Inside a foam drone fuselage, a stiff box carries the battery and electronics. This frame closes the box's rear end and ties it to the foam shells.

With x right, y to the nose and z up, in mm:
- its front face is at y −100;
- two side panels, 3 thick, end against it with their inner faces at x ±42; each has two tabs, 14 high and 3 long, centred at z 48 and z 72;
- the outer skin is 80 from the centreline, the belly at z 14, and a hatch's ledge at z 114 begins at the frame's front face; at least 4 of foam must remain;
- leads pass at z 101, up to 26 either side of the centre, and at x ±55 between z 65 and 78;
- at 3 g the battery, which overhangs the box's front, loads this frame with about 13 N up or down.

Yearly need: 300.

A load of 13 N is small, so what matters is glue length and low weight. I cut the frame from 3 mm birch plywood by laser: no tooling, and the tab slots come out in the same cut.

The outline is 134 x 85 mm, with corners of 32 mm below and 11 mm above to suit the rounded fuselage. It sits in the foam all round, so the load spreads along the whole edge.

Four slots of 3.2 x 14.2 mm take the side panels' tabs with 0.2 mm of play, and square up the box while the glue sets. A central window, 74 wide from z 32 to 103.5, passes the upper leads. Two side windows, 11 x 46 mm, pass the outer ones. Nearly 5 mm of wood remains between each slot and the windows beside it. All window corners have a radius of 5 mm.

The part in build123d (millimetres):

```python
"""Rear frame, laid flat: y is the height z in the fuselage, and the front face lies on z = 0, with the rear face above it."""

from build123d import *

SIDES = (1, -1)  # right, left
ROOF_R = 11
PLY, TAB, TAB_PLAY = 3, 14, 0.2
REAR_FRAME = (-103, 67, 23, 108, 32)
BOX_HALF = 42
PANEL_TABS = (48, 72)


def both(places):
    return [(side * x, *rest) for x, *rest in places for side in SIDES]


def tub(y, half, low, high, radius, roof=ROOF_R):
    """A frame's outline, standing upright at y."""
    outline = Face(Wire.make_polygon([(-half, y, low), (half, y, low), (half, y, high), (-half, y, high)]))
    outline = outline.fillet_2d(radius, [v for v in outline.vertices() if abs(v.Z - low) < 1e-6])
    return outline.fillet_2d(roof, [v for v in outline.vertices() if abs(v.Z - high) < 1e-6]).outer_wire()


def frame_outline(row):
    """A frame's outline, laid flat."""
    return Face(Plane.XZ.to_local_coords(tub(0, *row[1:])))


def window(xs, ys, radius):
    """Cuts a window into the open sketch."""
    with Locations((sum(xs) / 2, sum(ys) / 2)):
        RectangleRounded(abs(xs[1] - xs[0]), abs(ys[1] - ys[0]), radius, mode=Mode.SUBTRACT)


def slots(places, width, height):
    """Cuts slots for tabs of that size into the open sketch."""
    with Locations(*places):
        Rectangle(width + TAB_PLAY, height + TAB_PLAY, mode=Mode.SUBTRACT)


PANEL_SLOTS = both([(BOX_HALF + PLY / 2, z) for z in PANEL_TABS])

with BuildPart() as frame:
    with BuildSketch():
        add(frame_outline(REAR_FRAME))
        window((-37, 37), (32, 103.5), 5)
        for side in SIDES:
            window((side * 50, side * 61), (52, 98), 5)
        slots(PANEL_SLOTS, PLY, TAB)
    extrude(amount=PLY)

result = frame.part
```
